Between a vacuum's brush motor and its roller sits one intermediate double gear, which we need designed. The motor's nylon pinion has 14 teeth of module 0.7, shifted by +0.25, and turns at 7,200 rpm, 19.6 mm from this gear's shaft. The nylon output gear has 32 teeth of module 0.8, shifted by −0.15, is 5.5 mm wide and lies 19.2 mm away on the other side. The total reduction is 6:1, and the roller takes up to 0.15 N·m when it jams. The shaft is a fixed 3 mm steel pin, with 10.5 mm between the bosses at its ends. The case is closed and greased once for life. 100,000 a year.

Centre distances and ratio settle the teeth: 42 of module 0.7 give 3:1 from the motor, and 16 of module 0.8 give 2:1 to the output. Their shifts, −0.25 and +0.15, mirror those of their mates.

Both neighbours are nylon, so this gear is acetal; unlike plastics wear each other less. At a jam the small gear carries 0.15 / 2 / 0.0064 = 12 N. Over 5.5 mm of face, with a form factor of 0.3, that is about 9 MPa, which acetal bears easily.

The wheel is 4 mm wide and the pinion 6.1, together 10.1 mm, which leaves 0.2 mm at each end. A recess in the wheel's face leaves a 2 mm web, so the disc cools evenly and stays flat. All teeth are formed in one half of the mould, so a mismatch between the halves cannot put the two gears out of line.

The part in CadQuery (millimetres):

```python
"""Roller cluster."""

from math import acos, cos, degrees, pi, radians, sin, tan
import cadquery as cq

THIN = 2.0
DEEP = 0.6
LEAD = 0.3  # lead-in chamfer of bores and pins
ROLLER_FAST, ROLLER_SLOW = (0.7, 14, 42, 0.25), (0.8, 16, 32, 0.15)


def polar(r, angle):
    return r * cos(radians(angle)), r * sin(radians(angle))


def lean(height, draft=DEEP):
    return height * tan(radians(draft))


def teeth(pair, pinion, z=0):
    """The involute outline of a pair's pinion or wheel, 20 degrees, with a tooth on +x and moulded gears' backlash."""
    module, count, shift = pair[0], pair[1 if pinion else 2], pair[3] * (1 if pinion else -1)
    pitch, pressure = module * count / 2, radians(20)
    base, root, tip = pitch * cos(pressure), pitch + module * (shift - 1.25), pitch + module * (shift + 1)

    def involute(r):
        return tan(acos(base / r)) - acos(base / r)

    def half(r):
        return degrees(module * (pi / 2 + 2 * shift * tan(pressure) - 0.1) / (2 * pitch) + involute(pitch) - involute(r))

    middle = base + 0.4 * (tip - base)
    outline = cq.Workplane("XY", origin=(0, 0, z)).moveTo(*polar(root, -half(base)))
    for k in range(count):
        at = 360 * k / count
        following = 360 * (k + 1) / count
        outline = (
            outline.lineTo(*polar(base, at - half(base)))
            .threePointArc(polar(middle, at - half(middle)), polar(tip, at - half(tip)))
            .lineTo(*polar(tip, at + half(tip)))
            .threePointArc(polar(middle, at + half(middle)), polar(base, at + half(base)))
            .lineTo(*polar(root, at + half(base)))
            .lineTo(*polar(root, following - half(base)))
        )
    return outline.close()


driven = ROLLER_FAST
driving = ROLLER_SLOW
wheel = 4
pinion = 6.1
pin = 3

gear = teeth(driven, False).extrude(wheel).union(teeth(driving, True, wheel).extrude(pinion))

# recess between hub and rim
recess = (
    cq.Workplane("XY")
    .circle(driven[0] * (driven[2] / 2 - 4.6))
    .circle(pin / 2 + 2.4)
    .extrude(wheel - THIN)
)

# bore, drafted from the middle to both ends, with a lead-in chamfer at each mouth
height = wheel + pinion
narrow = pin / 2 + 0.07
mouth = narrow + lean(height / 2 - LEAD)
bore = (
    cq.Workplane("XZ")
    .polyline([
        (0, 0),
        (mouth + LEAD, 0),
        (mouth, LEAD),
        (narrow, height / 2),
        (mouth, height - LEAD),
        (mouth + LEAD, height),
        (0, height),
    ])
    .close()
    .revolve(360, (0, 0, 0), (0, 1, 0))
)

result = gear.cut(recess).cut(bore)
```
